Under a glass lifter's hood, three cross bars carry the equipment shelf above the batteries. Two of them also keep the batteries from jumping.

Datum: centreline and the top of the chassis deck.
- The deck is 126 mm wide under the two bars over the batteries and 356 mm wide under the third, with M8 threads 35 mm off centre on both sides.
- The shelf stands on spacers 215 mm off centre, clamped by M8 screws from above. Its underside is 44 mm above the deck.
- Batteries stand on both sides, from 79 to 250 mm off centre. Their tops are 7 mm below the deck's top, and a 10 mm foam strip goes between.
- Shelf and units weigh about 70 kg; allow three times that for kerbs.
- The bars come off for repairs. Battery acid and damp are possible.

Needed: 450 a year.

Each bar is a double cantilever: held on a narrow deck and loaded near both ends. A flat strip of S355, 40 × 10 mm and 480 mm long, does this without bending or welding.

At three times its weight, the shelf puts about 345 N on each end. From the edge of the 126 mm deck the lever is 152 mm, so the moment is 52 N m. The strip carries it across the deck, and beside a screw hole 0.52 cm³ is left: about 100 MPa.

Lying flat on the deck, the strip's underside is 7 mm above the batteries. The 10 mm foam is squeezed by 3 mm and holds them down, so no separate clamps are needed. At 480 mm the strip reaches over nearly all of each battery's width.

Two 9 mm holes take the deck screws. Two tapped M8 holes at 215 mm take the shelf's screws, so nobody has to hold a nut above a battery. The strip is laser-cut and zinc plated. Zinc keeps off damp, but battery acid dissolves it. The batteries are sealed, so acid comes only from a damaged one; a splashed bar must then be taken off and rinsed, and replaced if its zinc is gone.

CAD program (FreeCAD, mm):

```python
"""Shelf bearer. Also holds the batteries down"""

import FreeCAD as App
import Part
from FreeCAD import Vector

SIDES = (-1, 1)
CLEAR = {3: 3.4, 4: 4.5, 5: 5.5, 6: 6.6, 8: 9, 10: 11, 12: 13.5, 16: 17.5, 20: 21}
BEARER_T = 10
DECK_BOLT_Y = 35
SPACER_Y = 215


def holes(d, *spots):
    return [Part.makeCylinder(d / 2, BEARER_T, Vector(x, y, 0)) for x, y in spots]


bearer = Part.makeBox(40, 480, BEARER_T, Vector(-20, -240, 0))
corners = [e for e in bearer.Edges if abs(e.CenterOfMass.z - BEARER_T / 2) < 0.01]
bearer = bearer.makeFillet(5, corners)

result = bearer.cut(
    holes(CLEAR[8], *[(0, s * DECK_BOLT_Y) for s in SIDES])
    + holes(8, *[(0, s * SPACER_Y) for s in SIDES])
)
Part.show(result)
```
